- Floor of a bed-top leg exerciser; carries drive, electrics and cover, and guards the mains from below. 800 a year.
- Datum: cover's hip end, centre line, table (x, y, z in mm). The pan's underside lies at z 6, and heights up the wall count from there.
- Cover inside, at its rim (z 12): y ±152, nose ±111 beyond x 768, leaning in 3°. M4 fixings 16 up the wall: right x 82, 380, 685; left 82, 152, 685. Handle: left x 280, 470, 26 up. M6: x 792, 20 up.
- Tracks: M4 at x 42, 196, 350, 504, 658, y ±128. Feet under the end ones and at (725, ±136).
- Bulkhead: M4 at x 662, y ±42, ±78.
- Hip end, in the plane x 7: M4 at y -60, 40, z 30; 12 mm bush at z 28.
- Board M3: x 698, 754, y 46, 134. Supply M3: x 692.5, 747.5, y -65.
- Barrier M4: (744, -32), (802, -32), (786, -88), (802, -88). Earth stud: (769, -97).
- Screwdriver access: both sides, x 110, z 31.
- Load: 245 N leg, through the tracks.

The pan has to locate many parts but bend little, because four of the feet stand right under the track ends. So 1.5 mm galvanised sheet is enough, laser cut so that all the holes come from one program.

Five flanges stiffen it and give the fixings a wall: 35 mm high at the sides, 30 mm at the nose and 32 mm at the hip end. Side and nose flanges are bent to 93°, to lie along the cover's drafted wall. Next to each flange the floor's edge stands back 4 mm from the bend line. The short flanges are bent first.

An M4 thread in 1.5 mm sheet has only two turns, so the cover and handle screws get holes for clinch nuts, and the board gets clinch standoffs. The floor runs on flat to x = 820 under the mains inlet. Seven slots, 40 × 3 mm, let air in and keep fingers out. An 11 mm hole in each side flange passes the screwdriver.

The part in CadQuery (millimetres):

```python
"""Pan. x and y are as in the brief, but the solid's z = 0 is the pan's underside, 6 mm above the table."""

import math
import cadquery as cq

SIDES = (-1, 1)  # right, left
CLEAR = {2: 2.4, 3: 3.4, 4: 4.5, 5: 5.5, 6: 6.6}  # clearance holes of metric screws
CLINCH_HOLE = {3: 4.2, 4: 5.4, 6: 8.7}  # shanks of self-clinching nuts and standoffs


def sin(degrees):
    return math.sin(math.radians(degrees))


def cos(degrees):
    return math.cos(math.radians(degrees))


def tan(degrees):
    return math.tan(math.radians(degrees))


WALL = 3
DRAFT = 3
COVER_HALF = 155
NOSE_HALF = 114
RIM_Z = 12
COVER_SCREW_X, LEAD_SCREW_X, COVER_SCREW_H = (82, 380, 685), 152, 16
STRAP_X, STRAP_PITCH, STRAP_H = 375, 190, 26
NOSE_BUSH_X = 792
NOSE_BUSH_H = 20
PAN_T, PAN_Z, PAN_R, PAN_GAP = 1.5, 6, 1.5, 0.05
PAN_X, PAN_END, PAN_NOSE, INLET_X = 7, 760, 810, 816
GUARD_END, GUARD_HALF = 820, 98  # the floor runs on under the nose, and keeps fingers from the mains
SIDE_FLANGE, NOSE_FLANGE, HIP_FLANGE = (70, 745, 35), (779, 805, 30), (140, 32)
NOSE_FEET = [(725, s * 136) for s in SIDES]
TRACK_X = 10
TRACK_L = 680
TRACK_SCREW_X, TRACK_SCREW_Y = (-308, -154, 0, 154, 308), 128
TRACK_SIDE_HOLES = (10, 100)
SCREW_Z = 28
BULKHEAD_X = 646
BULKHEAD_SCREWS = (-78, -42, 42, 78)
BULKHEAD_SCREW_X = BULKHEAD_X + 16
SUPPLY_AT, SUPPLY_HOLES, EARTH_AT, VENT_X = (720, -65), (-27.5, 27.5), (769, -97), 738
BARRIER_CHEEKS = [(-22, 80), (-GUARD_HALF, 38)]
BARRIER_NUT, BARRIER_NUT_END = 10, 8  # from the cheek, and from the ends of its foot
BARRIER_SCREWS = [(x, y + s * BARRIER_NUT) for s, (y, length) in zip(SIDES, BARRIER_CHEEKS) for x in (INLET_X - length + BARRIER_NUT_END, PAN_NOSE - BARRIER_NUT_END)]
BOARD_AT = (726, 90)
BOARD_HOLES = (56, 88)
BEARER_Y = 50
BEARER_T = 2
BEARER_TAB_Z = (22, 38)
BEARER_NUT = 11
BEARER_FACES = [s * BEARER_Y + BEARER_T / 2 for s in SIDES]
BEARER_SCREWS = [(y - BEARER_NUT, sum(BEARER_TAB_Z) / 2) for y in BEARER_FACES]
KNEE = cq.Vector(-99, 0, 222)
THIGH_ANGLE = 69
THIGH_D = 20
THIGH_END = 187
BAR_SIZE = 25
BAR_Z = KNEE.z - THIGH_END * sin(THIGH_ANGLE) - THIGH_D / 2 * cos(THIGH_ANGLE) - BAR_SIZE / 2  # height above the table of the screws that the screwdriver reaches


def allowance(angle, radius, t):
    """Length of a bend in the flat."""
    return math.radians(abs(angle)) * (radius + k_factor(radius, t) * t)


def k_factor(radius, t):
    return 0.38 if radius <= t else 0.43 if radius <= 3 * t else 0.5


def flange(corner, height, angle, radius, t):
    """Where the bend line and the flange's edge lie in the flat, for a flange measured from the sharp outside corner."""
    setback = (radius + t) * tan(angle / 2)
    line = corner - setback + allowance(angle, radius, t) / 2
    return line, line + allowance(angle, radius, t) / 2 + height - setback


def folded(blank, t, bends):
    """The blank, t thick, bent up along each (from, to, angle, radius); the flap lies to the right of its line."""
    up = cq.Vector(0, 0, 1)
    body = blank
    for start, end, angle, radius in bends:
        line = cq.Vector(*end) - cq.Vector(*start)
        out, width = line.normalized().cross(up), allowance(angle, radius, t)
        p = cq.Vector(*start) - out * (width / 2)
        hinge = p + up * (t + radius)
        beyond = cq.Workplane(cq.Plane(p + line * 0.5, out, up)).box(100, line.Length + 2, 4 * t, centered=(False, True, True))
        flap = (
            blank.intersect(beyond.translate(out * width))
            .translate(out * -width)
            .rotate(hinge, hinge - line, angle)
        )
        bend = (
            cq.Workplane(cq.Plane(p, line, out))
            .rect(line.Length, t, centered=False)
            .revolve(angle, (0, t + radius), (-1, t + radius))
        )
        body = body.cut(beyond).union(bend).union(flap)
    return body


def wall(half=COVER_HALF):
    """How far from the middle the outside of a drafted flange of the pan stands at its foot."""
    return half - WALL - PAN_GAP + (RIM_Z - PAN_Z) * tan(DRAFT)


COVER_SCREWS = [(s, x, COVER_SCREW_H) for s in SIDES for x in COVER_SCREW_X if (s, x) != (1, COVER_SCREW_X[1])] + [(1, LEAD_SCREW_X, COVER_SCREW_H)]
STRAP_SCREWS = [(1, STRAP_X + s * STRAP_PITCH / 2, STRAP_H) for s in SIDES]
LEAN, RELIEF = 90 + DRAFT, 4  # beside a flange, a sheet's edge stands so far back from the bend line
SIDE_LINE, SIDE_EDGE = flange(wall(), SIDE_FLANGE[2], LEAN, PAN_R, PAN_T)
NOSE_LINE, NOSE_EDGE = flange(wall(NOSE_HALF), NOSE_FLANGE[2], LEAN, PAN_R, PAN_T)
HIP_LINE, HIP_EDGE = (-v for v in flange(-PAN_X, HIP_FLANGE[1], 90, PAN_R, PAN_T))
PAN_BENDS = [
    ((HIP_LINE, HIP_FLANGE[0]), (HIP_LINE, -HIP_FLANGE[0]), 90, PAN_R),
    ((NOSE_FLANGE[0], -NOSE_LINE), (NOSE_FLANGE[1], -NOSE_LINE), LEAN, PAN_R),
    ((NOSE_FLANGE[1], NOSE_LINE), (NOSE_FLANGE[0], NOSE_LINE), LEAN, PAN_R),
    ((SIDE_FLANGE[0], -SIDE_LINE), (SIDE_FLANGE[1], -SIDE_LINE), LEAN, PAN_R),
    ((SIDE_FLANGE[1], SIDE_LINE), (SIDE_FLANGE[0], SIDE_LINE), LEAN, PAN_R),
]
TRACK_HOLES = [(TRACK_X + TRACK_L / 2 + x, s * TRACK_SCREW_Y) for x in TRACK_SCREW_X for s in SIDES]
BOARD_POSTS = [(BOARD_AT[0] + s * BOARD_HOLES[0] / 2, BOARD_AT[1] + t * BOARD_HOLES[1] / 2) for s in SIDES for t in SIDES]
SUPPLY_SCREWS = [(SUPPLY_AT[0] + x, SUPPLY_AT[1]) for x in SUPPLY_HOLES]
TAIL_SPIGOT, DRIVER_HOLE = 12, 11
END_PLATE_SCREWS = [TRACK_X + x for x in TRACK_SIDE_HOLES]


def pan_blank():
    def on_hip_flange(y, z):
        return HIP_EDGE + HIP_FLANGE[1] - z + PAN_Z, y

    def rounded(x, y, length, width):
        return cq.Workplane("XY").moveTo(x, y).rect(length, width).extrude(PAN_T).edges("|Z").fillet(3)

    half = [(HIP_LINE + RELIEF, SIDE_LINE - RELIEF), (PAN_END, SIDE_LINE - RELIEF), (PAN_END, NOSE_LINE - RELIEF), (PAN_NOSE, NOSE_LINE - RELIEF)]
    blank = cq.Workplane("XY").polyline([(x, -y) for x, y in half] + half[::-1]).close().extrude(PAN_T)
    for s in SIDES:
        for (start, end, _), edge in ((SIDE_FLANGE, SIDE_EDGE), (NOSE_FLANGE, NOSE_EDGE)):
            blank = blank.union(rounded((start + end) / 2, s * edge / 2, end - start, edge))
    blank = blank.union(rounded(HIP_EDGE + 40, 0, 80, 2 * HIP_FLANGE[0]))
    blank = blank.union(rounded(GUARD_END - 40, 0, 80, 2 * GUARD_HALF))
    holes = [
        (CLEAR[4], TRACK_HOLES + BARRIER_SCREWS + [(BULKHEAD_SCREW_X, y) for y in BULKHEAD_SCREWS] + [on_hip_flange(*spot) for spot in BEARER_SCREWS]),
        (CLEAR[3], SUPPLY_SCREWS),
        (CLINCH_HOLE[3], BOARD_POSTS),
        (4, [EARTH_AT]),
        (CLINCH_HOLE[4], NOSE_FEET + [(x, s * (SIDE_EDGE - SIDE_FLANGE[2] + h)) for s, x, h in COVER_SCREWS + STRAP_SCREWS]),
        (CLINCH_HOLE[6], [(NOSE_BUSH_X, s * (NOSE_EDGE - NOSE_FLANGE[2] + NOSE_BUSH_H)) for s in SIDES]),
        (TAIL_SPIGOT + 0.2, [on_hip_flange(0, SCREW_Z)]),
        (DRIVER_HOLE, [(END_PLATE_SCREWS[1], s * (SIDE_EDGE - SIDE_FLANGE[2] + BAR_Z - PAN_Z)) for s in SIDES]),
    ]
    for d, spots in holes:
        blank = blank.cut(cq.Workplane("XY").pushPoints(spots).circle(d / 2).extrude(PAN_T))
    vents = cq.Workplane("XY").center(VENT_X, 0).rarray(10, 1, 7, 1).slot2D(40, 3, 90).extrude(PAN_T)  # air for motor and supply
    return blank.cut(vents)


result = folded(pan_blank(), PAN_T, PAN_BENDS)
```
